Design the cover for a drone's flight control board, which holds motion sensors and satellite receivers and gives off 2.5 W inside a closed nose. The board, 66 × 90 × 1.6 mm and about 25 g, lies on four soft mounts of 0.6 N/mm each, whose tops are the datum plane; M3 screws at (±29, ±41) from the board's middle go through cover and board into them. Parts on the board stand up to 5 mm tall. Three plugs go in from above, all within a 44 × 13 mm patch centred at (0, -35). Rotor blades pass at 56 to 97 Hz, two to a turn, and that shaking should not reach the sensors. Radio noise from nearby converters should stay out. Production is 4,000 a year.

Here weight is useful. The bare board on its mounts would swing at √(2,400 / 0.025) / 2π ≈ 49 Hz, just under the blades' 56. A zinc cover of about 180 g brings it down to √(2,400 / 0.205) / 2π ≈ 17 Hz, less than a third. Metal also screens the receivers, so a die casting in Zamak 3 does both jobs where a light plastic cover would do neither.

The same cover in aluminium, about 75 g, would be too light. An unbalanced rotor also shakes once a turn, from 28 Hz, and a board that swings at 25 Hz, as it would under aluminium, magnifies that about 3.5 times, damping aside. At 17 Hz about 0.6 of the 28 Hz shake gets through. The price is 105 g more to fly, and mounts that sag 0.8 mm under the board instead of 0.4.

The cover is a tray, 73 × 97 mm, turned over the board, with 2.2 mm walls and 5.2 mm of room above the board. Four posts press the board onto its mounts, so the same M3 screws hold everything.

A 48 × 17 mm window lets the plugs through. It is also a gap in the screen.

Nine fins, 7 mm tall, stand on the roof between the screws and pass the heat to the air in the nose. No pad joins chips and roof, so chip temperature has to be measured.

The model, in FreeCAD:

```python
"""Flight controller case: die-cast in zinc, whose weight slows the board's swing on its mounts."""

import math
import FreeCAD as App
import Part
from FreeCAD import Vector

BOARD_T = 1.6
FC_SCREWS = [(x, y) for x in (-29, 29) for y in (-41, 41)]


def outline(plan, z, inset=0):
    """A wire at height z round a plan (w, h, r, x, y), its edges moved inward by inset."""
    w, h, r, x, y = plan
    dx, dy = w / 2 - r, h / 2 - r
    r -= inset
    arcs = [
        Part.makeCircle(r, Vector(x + i * dx, y + j * dy, z), Vector(0, 0, 1), start, start + 90)
        for i, j, start in ((1, 1, 0), (-1, 1, 90), (-1, -1, 180), (1, -1, 270))
    ]
    edges = []
    for here, there in zip(arcs, arcs[1:] + arcs[:1]):
        a = here.valueAt(here.LastParameter)
        b = there.valueAt(there.FirstParameter)
        edges += [here, Part.makeLine(a, b)]
    return Part.Wire(edges)


def prism(plan, z0, z1, draft, inset=0):
    """An outline drawn at z0 and extruded to z1, narrowing by draft."""
    narrowing = abs(z1 - z0) * math.tan(math.radians(draft))
    return Part.makeLoft([outline(plan, z0, inset), outline(plan, z1, inset + narrowing)], True, True)


def rod(spot, d, z0, z1, draft):
    length = abs(z1 - z0)
    tip = d / 2 - length * math.tan(math.radians(draft))
    return Part.makeCone(d / 2, tip, length, Vector(*spot, z0), Vector(0, 0, z1 - z0))


def hollow(piece, room, kept):
    """Takes room out of the piece, but leaves the ribs and bosses that stand in it."""
    return piece.cut(room.cut(kept))


FC_PLAN = (73, 97, 6, 0, 0)
FC_ROOF = 9

piece = prism(FC_PLAN, 0, FC_ROOF, 3)
ribs = [prism((2.4, 66, 1, 5.5 * k, 11), FC_ROOF - 1, FC_ROOF + 7, 2) for k in range(-4, 5)]
piece = piece.fuse(ribs).removeSplitter()
piece = hollow(
    piece,
    prism(FC_PLAN, 0, FC_ROOF - 2.2, 3, inset=2.2),
    [rod(spot, 7, FC_ROOF, BOARD_T, 3) for spot in FC_SCREWS],
)
piece = piece.cut(prism((48, 17, 3, 0, -35), FC_ROOF - 2.2, FC_ROOF, 3))  # the plugs stand through it
piece = piece.cut([rod(spot, 3.8, BOARD_T, FC_ROOF, 2) for spot in FC_SCREWS])

result = piece.removeSplitter()
Part.show(result)
```
